- Closes a drone's battery pack for good and carries the 15 g pack on the airframe, where it slides in from the tail, toward +y.
- Datum: y forward from the rotors' middle, z up from the floor.
- Case below: PP, walls 0.75, rim at z 20.05, about 30 wide, front face y −1.9; ahead of that face its sides go on, up to z 20.8. Its front wall is notched from x −4.1 to 11.95 for two sockets: one fills the height, the other, from x 4.35 to 11.85, ends at z 19.35.
- Circuit board in the case: top z 16.9, side edges x ±12.9; it must not lift.
- Airframe deck: z 21 to 21.75, with a slot 14 wide that ends at y −2.6 and widens over its last 4 to 16.8 at y −48.2. Behind that, a notch 18.4 wide is open up to z 24.
- Loads: 5 N upward thumb push at the latch; 1 m drops.
- 200,000 a year.

The deck's slot is the only support, so two rails, 47 mm long, ride on its edges. Each has a 0.9 mm web inside the slot and a toe reaching 1 mm over the deck. Play is 0.2 mm sideways and 0.15 mm under the toe. Over the last 3.5 mm the rails turn in and up by 0.8 mm, which lets the user find the slot without looking.

The plate is 0.75 mm thick and ends 0.2 mm under the deck. Its front edge stands at y −2, 0.1 mm behind the ends of the case's higher sides; at y −1.9 it would touch them with no gap, and might jam there as the lid sinks in. The case is PP, which glues badly, so I mould the lid in PP too and weld it ultrasonically. A lip finds the case's mouth; the bead above it is 0.2 mm too wide and 0.6 mm high, and melts into the wall.

A tab, flush with the plate's front edge, shuts the notch over the lower socket, two ribs hold the board down to 0.1 mm, and a rib at the tail closes most of the airframe's notch. The rails' grooves need two slides in the mould, the price of having no separate runners.

The part in FreeCAD (millimetres):

```python
"""Battery lid."""

import math
import FreeCAD as App
import Part
from FreeCAD import Vector

WIDTH = 140
LENGTH = 113
WALL = 0.75
DECK_Z = 21
RIM_Z = 28.5
FLOOR_Z = DECK_Z + WALL
NOSE, TAIL, TAIL_CORNER = (9.5, 54.8), -52.7, (8.5, -52.1)
FLANK = [(13.5, 52.4), (15.3, 34), (15.8, 5), (15.3, -25), (14.3, -47)]  # the drone's side at z 28.5, where its body is widest
SIDE_LEAN = 0.1
TAIL_LEAN = 0.22
TOP_LEAN = 0.03
PLAY = 0.1
PACK_GAP = 0.3
PACK_TOP = DECK_Z - 0.2
LID_Z = PACK_TOP - WALL
PACK_FACE = -1.9  # front wall of the cell's closed room; the latch lies wholly ahead of it
LID_FACE = PACK_FACE - PLAY  # front of the plate and its tab, clear of the ends of the case's higher sides
SLOT_X = 7
RAIL_YS, RAIL_WEB, RAIL_TOE, RAIL_TOP, RAIL_PLAY, RAIL_LIFT = (-49.5, -2.6), 0.9, 8, 22.7, 0.2, 0.15
RAIL_NOSE = 3.5, 0.8  # over this length each rail turns in and up by so much
TAIL_NOTCH = (9.2, -48.2, 24)  # half width, front, top
LIP_H, WELD_BITE, WELD_H = 1.4, 0.2, 0.6  # shear joint of the ultrasonic weld, drawn before it melts
PACK_BOARD_X, PACK_BOARD_Y, PACK_BOARD_Z = 12.9, (-10.4, -2.8), 16.1
PACK_SOCKET = (8, 5.5, 3.1)
USB_X = 8.1
USB_SOCKET = (7.5, 5, 2.45)
BOARD_T = 0.8
PACK_BOARD_TOP = PACK_BOARD_Z + BOARD_T


def tan(angle):
    return math.tan(math.radians(angle))


def flip_x(p):
    return Vector(-p.x, p.y, p.z)


def block(xs, ys, zs, draft=0.0):
    """A block that narrows by the draft from the first height to the second."""
    lean = abs(zs[1] - zs[0]) * tan(draft)
    rims = []
    for z, d in zip(zs, (0, lean)):
        x0, x1, y0, y1 = xs[0] + d, xs[1] - d, ys[0] + d, ys[1] - d
        rims.append(Part.makePolygon([Vector(x0, y0, z), Vector(x1, y0, z), Vector(x1, y1, z), Vector(x0, y1, z), Vector(x0, y0, z)]))
    return Part.makeLoft(rims, True, True)


def across(half):
    return -half, half


def paired(solid):
    return [solid, solid.mirror(Vector(0, 0, 0), Vector(1, 0, 0))]


def body_plan(inset, z):
    """The outline of the drone's body at a height: widest at z 28.5."""
    side = inset + ((RIM_Z - z) * SIDE_LEAN if z < RIM_Z else (z - RIM_Z) * TOP_LEAN)
    tail = inset + ((RIM_Z - z) * TAIL_LEAN if z < RIM_Z else (z - RIM_Z) * TOP_LEAN)
    flank = [Vector(x - side, y, z) for x, y in FLANK]
    flank[0].y -= side * 0.6
    flank[-1].y += inset * 0.5 + (tail - inset) * 1.15
    nose = Vector(NOSE[0] - 3, NOSE[1] + 1.8 - side * 1.2, z)
    corner = Vector(TAIL_CORNER[0] - side * 0.3, TAIL_CORNER[1] + tail, z)
    right, left = Part.BSplineCurve(), Part.BSplineCurve()
    right.interpolate(flank)
    left.interpolate([flip_x(p) for p in flank[::-1]])
    curves = [
        Part.LineSegment(flip_x(flank[0]), flip_x(nose)),
        Part.LineSegment(flip_x(nose), nose),
        Part.LineSegment(nose, flank[0]),
        right,
        Part.LineSegment(flank[-1], corner),
        Part.Arc(corner, Vector(0, TAIL + tail, z), flip_x(corner)),
        Part.LineSegment(flip_x(corner), flip_x(flank[-1])),
        left,
    ]
    return Part.Face(Part.Wire([c.toShape() for c in curves]))


def socket_notch(play, zs):
    """The place of the blade socket and the charging socket in the pack's front wall."""
    return block((-PACK_SOCKET[0] / 2 - play, USB_X + USB_SOCKET[0] / 2 + play), (PACK_FACE - 3, PACK_FACE + 1), zs)


def lid_plan(inset, z):
    """The outline of the cell's room at a height."""
    room = Part.makePlane(WIDTH, LENGTH, Vector(-WIDTH / 2, PACK_FACE - inset - LENGTH, z))
    return body_plan(inset, z).common(room).Faces[0]


def along_rail(section):
    """Sweeps a section along the right-hand rail; at the nose it turns in, and all of it that lies over the deck rises."""
    length, turn = RAIL_NOSE
    stations = (RAIL_YS[0], 0), (RAIL_YS[1] - length, 0), (RAIL_YS[1], turn)
    wires = []
    for y, d in stations:
        points = [Vector(x - d, y, z + (d if z > DECK_Z else 0)) for x, z in section]
        wires.append(Part.makePolygon(points + points[:1]))
    return Part.makeLoft(wires, True, True)


def make_battery_lid():
    lip_z, web, toe_z = LID_Z - LIP_H, SLOT_X - RAIL_PLAY, FLOOR_Z + RAIL_LIFT

    # Its tip finds the case; the bead above it is wider than the case's mouth, and shears into the wall as it is welded
    steps = (WALL + 0.2, lip_z), (WALL + 0.05, LID_Z - WELD_H - 0.3), (WALL - WELD_BITE, LID_Z - WELD_H), (WALL - WELD_BITE, LID_Z)
    lip = Part.makeLoft([lid_plan(inset, z).OuterWire for inset, z in steps], True, True)
    lip = lip.cut(lid_plan(2 * WALL + 0.15, lip_z).extrude(Vector(0, 0, LIP_H)))
    lip = lip.cut(socket_notch(2 * PLAY, (lip_z, LID_Z)))

    lid = lid_plan(0, LID_Z).extrude(Vector(0, 0, WALL))
    lid = lid.cut(block(across(WIDTH / 4), (LID_FACE, PACK_FACE + 1), (LID_Z - 1, PACK_TOP + 1)))
    lid = lid.fuse(lip).removeSplitter()

    # Tab that shuts the notch over the charging socket, and two ribs that hold the board down
    tab = block((USB_X - USB_SOCKET[0] / 2, USB_X + USB_SOCKET[0] / 2), (LID_FACE - WALL, LID_FACE), (LID_Z, PACK_BOARD_TOP + USB_SOCKET[2] + PLAY))
    ribs = paired(block((PACK_BOARD_X - 1.6, PACK_BOARD_X - 0.8), (PACK_BOARD_Y[0] + 0.4, PACK_BOARD_Y[0] + 2.2), (LID_Z, PACK_BOARD_TOP + PLAY), 0.6))
    lid = lid.fuse([tab] + ribs).removeSplitter()

    # Two rails that ride on the deck, and the rib that shuts the tail's notch
    rails = paired(along_rail([(web - RAIL_WEB, PACK_TOP), (web, PACK_TOP), (web, toe_z), (RAIL_TOE, toe_z), (RAIL_TOE, RAIL_TOP), (web - RAIL_WEB, RAIL_TOP)]))
    lid = lid.fuse(rails).removeSplitter()
    tail_rib = block(across(RAIL_TOE), (RAIL_YS[0] - WALL, RAIL_YS[0]), (PACK_TOP, TAIL_NOTCH[2] - PACK_GAP))
    return lid.fuse(tail_rib).removeSplitter()


result = make_battery_lid()
Part.show(result)
```
